Inside a robot's wrist, a small air cylinder hangs by its rear eye on an 8 mm steel pin and rocks a few degrees at each stroke. The eye must stay in the middle of its housing, or the rod pulls askew.

- The housing's inner walls are 60 mm apart; the pin crosses between them.
- The eye is 16 mm wide and belongs midway, which leaves 22 mm on each side for one of these parts.
- The pin carries the cylinder's force. This part only takes light sideways contact.
- It must not bind the eye or need grease, since mouldings pass below.
- Yearly need: 600.

A plain sleeve on the pin fills each gap. Since it carries no cylinder force, friction decides the material: acetal slides dry against the steel pin, the eye and the wall.

The length is 21.8 mm in a 22 mm gap. The 0.2 mm on each side keeps the eye free, and lets it wander no more than 0.2 mm from the middle. An 8.2 mm bore runs loosely on the 8 mm pin, and 12 mm outside leaves a wall of 1.9 mm, enough to stand square between eye and housing.

At 600 a year a mould would not pay for so simple a ring. It is turned from rod: drilled, faced and parted off to length.

The model, in build123d:

```python
"""Cylinder spacer."""

from build123d import *

Z = Vector(0, 0, 1)
CUT = Mode.SUBTRACT
ABOVE = (Align.CENTER, Align.CENTER, Align.MIN)
WRIST_W = 76
WRIST_WALL = 8
SMALL_PIN = 8
FLIP_EYE = 16
SPACER = (SMALL_PIN + 4, SMALL_PIN + 0.2, (WRIST_W - FLIP_EYE) / 2 - WRIST_WALL - 0.2)  # outside, bore, length


def seat(at, way, side=None):
    """A place whose z points along way."""
    return Plane(at, x_dir=side, z_dir=way).location


def seats(points, way, side=None):
    return [seat(at, way, side) for at in points]


def rounds(points, way, d, length, mode=Mode.ADD):
    with Locations(*seats(points, way)):
        Cylinder(d / 2, length, align=ABOVE, mode=mode)


def disc(d, z0, z1, mode=Mode.ADD):
    rounds([(0, 0, z0)], Z, d, z1 - z0, mode)


outside, bore, length = SPACER
with BuildPart() as part:
    disc(outside, 0, length)
    disc(bore, 0, length, CUT)

result = part.part
```
